Design the frame that carries a small arm's shoulder on its turning platform. Datum: the foot's centre; heights from the foot.

- Platform: two M3 threads 13 left and right of centre; lips 36.3 apart in front and behind.
- Two micro servos face each other, shafts on the shoulder line at height 30. Cases 22.8 x 12.2 stand upright from 13.3 to 36.1. The inner faces of their ears lie 26.5 from the centre. A plate clamps each with two M2 screws, 9.7 either side of the case's middle.
- A 4 mm pin on the shoulder line carries the main arm, which straddles the centre with a 10.2 gap.
- A levelling rod, 4.5 thick, pivots on an M4 screw 35 behind the axis at height 47. It lies from 13.3 to 17.8 right of centre and pulls with 2 N.

Each servo can stall at 0.15 N m. Yearly need: 500.

Three supports have to stay in line: two servos and the pin between them. I make them one U-shaped PLA print with a central A-frame, so little more than the servos' play in their windows, 0.25 a side, can shift the shoulder line.

The foot is 36 x 53 and 5.6 thick, with sunk seats for two M3 screws. It drops between the platform's lips with 0.15 on each side. The cheeks are 4.5 thick and 42 high, with 23.3 x 12.7 windows for the servo cases. Hexagon pockets on their inner faces hold the M2 nuts while the plates are screwed on.

The A-frame is 9.6 thick, which leaves the arm 0.3 a side, and is bored 4.05 for the pin. Its splayed legs steady the pin fore and aft.

A lug grows from the right cheek to the levelling pivot. A cone on it ends 0.2 from the rod, and a 3.4 pilot lets the M4 screw form its own thread. It prints on its foot, with supports under the lug and in the windows.

The model, in CadQuery:

```python
"""Turret."""

import math
import cadquery as cq

M2_HOLE, M3_HOLE = 2.4, 3.4
PIVOT_PILOT, PIVOT_HOLE = 3.4, 4.05  # the levelling pivot's M4 screw forms its own thread in the lug; the 4 mm shoulder pin has a little play in the A-frame
SIDE_PLAY = 0.2  # on each side of the eye that turns on a pivot
EDGE_BREAK = 0.6  # on the inner edges of the cheeks and of the floor between them
LEAD_IN = 0.4
SERVO_L = 22.8
SERVO_W = 12.2
SERVO_AXIS = 6.1
SERVO_MID = SERVO_AXIS - SERVO_L / 2
EAR_T = 2.5
SERVO_WINDOW = (SERVO_L + 0.5, SERVO_W + 0.5)
TURRET_X, TURRET_Y, TURRET_FLOOR = 18, 26.5, 5.6
CHEEK_T, CHEEK_H, CHEEK_CORNER = 4.5, 42, (7, 8.5)
SHOULDER_H = 30
PILLAR_Y, PILLAR_R, PILLAR_FOOT, PILLAR_BLEND = 4.8, 6, 17, 1.5
PILLAR_WINDOW = [(-12, TURRET_FLOOR), (12, TURRET_FLOOR), (12, 7.5), (4.5, 21), (0, 24.5), (-4.5, 21), (-12, 7.5)]
LUG_KNEE, LUG_NECK = (40.5, 37), (30, 41.5)
TURRET_SCREW_Y, TURRET_SCREW_SEAT = 13, 4
PLATE_SCREW_X = 9.7
NUT_POCKET = (4.1, 1.2)  # across flats, depth
SERVO_Y = TURRET_Y + EAR_T
REAR_EYE = (35, 17)
ROD_T = 4.5
EYE_R = 5.7
TRIANGLE_Y = (8.7, 13.1)
LEVEL_ROD_Y = TRIANGLE_Y[1] + SIDE_PLAY
LUG_Y = LEVEL_ROD_Y + ROD_T + SIDE_PLAY


def polar(r, angle, about=(0, 0)):
    return about[0] + r * math.cos(math.radians(angle)), about[1] + r * math.sin(math.radians(angle))


def facing(pivot, y, way):
    """On a pivot at y, with z pointing right (way 1) or left."""
    return cq.Plane(origin=(pivot[0], y, pivot[1]), xDir=(1, 0, 0), normal=(0, way, 0))


def pivot_bore(pivot, d, way, *mouths):
    """A pivot's hole along y. Its screw or pin comes from the right (way 1) or the left, and finds a lead-in at each mouth."""
    bore = cq.Workplane(facing(pivot, 0, way)).circle(d / 2).extrude(SERVO_Y, both=True)
    for y in mouths:
        mouth = cq.Solid.makeCone(d / 2 + LEAD_IN, d / 2, LEAD_IN, cq.Vector(pivot[0], y, pivot[1]), cq.Vector(0, -way, 0))
        bore = bore.union(cq.Workplane(obj=mouth))
    return bore


LUG_EYE = (REAR_EYE[0], SHOULDER_H + REAR_EYE[1])
SERVO_H = SHOULDER_H + SERVO_MID  # middle of the cheek servos, above the turret's foot

knee = CHEEK_H - CHEEK_CORNER[1]
cheek_outline = (
    cq.Workplane("XZ")
    .polyline([
        (TURRET_X + 1, 0),
        (TURRET_X + 1, knee - 1.2),
        (TURRET_X - CHEEK_CORNER[0], CHEEK_H),
        (-(TURRET_X - CHEEK_CORNER[0]), CHEEK_H),
        (-(TURRET_X + 1), knee - 1.2),
        (-(TURRET_X + 1), 0),
    ])
    .close()
    .extrude(TURRET_Y, both=True)
)
channel = (
    cq.Workplane("XY", origin=(0, 0, TURRET_FLOOR + CHEEK_H))
    .box(2 * TURRET_X, 2 * (TURRET_Y - CHEEK_T), 2 * CHEEK_H)
    .edges("|X")
    .fillet(5)
)
turret = (
    cq.Workplane("XY")
    .rect(2 * TURRET_X, 2 * TURRET_Y)
    .extrude(CHEEK_H)
    .edges("|Z")
    .fillet(3)
    .intersect(cheek_outline)
    .cut(channel)
)
turret = (
    turret.edges()
    .filter(
        lambda e: e.Center().z > TURRET_FLOOR - 0.1
        and abs(e.Center().y) < TURRET_Y - CHEEK_T + 0.1
        and (abs(e.Center().x) > 1 or e.Center().z > knee)
    )
    .chamfer(EDGE_BREAK)
)

# A-frame that carries the shoulder pin
pillar_window = cq.Workplane("XZ").polyline(PILLAR_WINDOW).close().extrude(PILLAR_Y, both=True)
pillar = (
    cq.Workplane("XZ")
    .moveTo(-PILLAR_FOOT, TURRET_FLOOR)
    .lineTo(PILLAR_FOOT, TURRET_FLOOR)
    .lineTo(*polar(PILLAR_R, 23, (0, SHOULDER_H)))
    .threePointArc((0, SHOULDER_H + PILLAR_R), polar(PILLAR_R, 157, (0, SHOULDER_H)))
    .close()
    .extrude(PILLAR_Y, both=True)
    .cut(pillar_window)
)
turret = (
    turret.union(pillar)
    .edges("|X")
    .filter(lambda e: abs(e.Center().z - TURRET_FLOOR) < 0.01 and abs(abs(e.Center().y) - PILLAR_Y) < 0.01)
    .fillet(PILLAR_BLEND)
)

# lug for the levelling rod
lug_plane = cq.Workplane("XZ", origin=(0, TURRET_Y - CHEEK_T, 0))
lug_eye = lug_plane.center(*LUG_EYE).circle(EYE_R).extrude(-CHEEK_T)
lug = (
    lug_plane.polyline([
        (TURRET_X - 4, 0.5),
        (TURRET_X - 1, 5),
        LUG_KNEE,
        (LUG_EYE[0] + EYE_R, LUG_EYE[1]),
        (LUG_EYE[0] - EYE_R, LUG_EYE[1]),
        LUG_NECK,
        (TURRET_X - 4, knee - 2),
    ])
    .close()
    .extrude(-CHEEK_T)
    .union(lug_eye)
)
lug_boss = cq.Solid.makeCone(
    EYE_R - 0.1,
    3.6,
    TURRET_Y - CHEEK_T - LUG_Y,
    cq.Vector(LUG_EYE[0], TURRET_Y - CHEEK_T, LUG_EYE[1]),
    cq.Vector(0, -1, 0),
)
turret = turret.union(lug).union(cq.Workplane(obj=lug_boss))

openings = (
    cq.Workplane("XZ", origin=(0, 0, SERVO_H))
    .rect(*SERVO_WINDOW[::-1])
    .pushPoints([(-PLATE_SCREW_X, 0), (PLATE_SCREW_X, 0)])
    .circle(M2_HOLE / 2)
    .extrude(TURRET_Y, both=True)
    .cut(cq.Workplane("XY").box(99, 2 * PILLAR_Y + 2, 99))
)
turret = turret.cut(openings)

for way in (1, -1):  # pockets for the plates' nuts
    pockets = (
        cq.Workplane(facing((0, SERVO_H), way * (TURRET_Y - CHEEK_T), way))
        .transformed(rotate=(0, 0, 90))
        .pushPoints([(0, -PLATE_SCREW_X), (0, PLATE_SCREW_X)])
        .polygon(6, NUT_POCKET[0] / math.cos(math.radians(30)))
        .extrude(NUT_POCKET[1])
    )
    turret = turret.cut(pockets)

turret = turret.cut(pivot_bore((0, SHOULDER_H), PIVOT_HOLE, -1, -PILLAR_Y))
turret = turret.cut(pivot_bore(LUG_EYE, PIVOT_PILOT, -1, LUG_Y))
turret = (
    turret.copyWorkplane(cq.Workplane("XY", origin=(0, 0, TURRET_FLOOR)))
    .pushPoints([(0, -TURRET_SCREW_Y), (0, TURRET_SCREW_Y)])
    .cboreHole(M3_HOLE, 2 * 3.1, TURRET_FLOOR - TURRET_SCREW_SEAT)
)

result = turret
```
